This seal carries liquid from a glass syringe barrel into the valve above it and keeps that liquid off the cement that holds the barrel in its threaded metal end. Measured up from the glass's upper end, the metal end leaves a recess 6.6 mm wide and 1 mm high, then a 3.5 mm bore that stops at 14.7 mm, and the valve port's flat floor, with a 1.5 mm passage, comes at 15 mm; below, the glass has a 2.3 mm bore in which the plunger rises to 2.5 mm from the end. It meets water, methanol, acetonitrile and ethanol at up to 3 bar and 10 to 40 °C, and 400 are wanted a year.

There are two joints to seal, one in the glass and one on the port's floor, and a single piece through both leaves no wetted joint between them. PTFE bears all four liquids and is soft enough to seal against glass. It is turned.

The nose is 2.34 mm, 0.04 mm over the glass's bore, with a tapered lead. It goes in 2 mm, which leaves 0.5 mm before the plunger.

A flange of 6.4 x 1 mm fills the recess between the glass and the metal's shoulder, so the seal can't shift either way. The 3.4 mm stem above it has only 0.05 mm of room all round in the metal, which keeps the PTFE from spreading when it is squeezed. It ends at 15 mm, 0.3 mm beyond the metal, so the PTFE meets the port's floor first.

The passage is 1.2 mm wide and 17 mm long. Drilled from both ends, each hole is only about seven diameters deep.

CAD program (OpenSCAD, mm):

```openscad
// Barrel seal.

$fn = 96;

flat_port = 7;
syringe_bore = 2.3;
barrel_top = 298;
seal_fit = 0.04;  // the plunger's tip and the nose of the barrel's seal are this much over the bore
selector_z = [306, 332];

nose = (syringe_bore + seal_fit) / 2;
tip = selector_z[0] + flat_port - barrel_top;

rotate_extrude()
    polygon([
        [0.6, -2],
        [nose - 0.15, -2],
        [nose, -1.6],
        [nose, 0],
        [3.2, 0],
        [3.2, 1],
        [1.7, 1],
        [1.7, tip],
        [0.6, tip]
    ]);
```
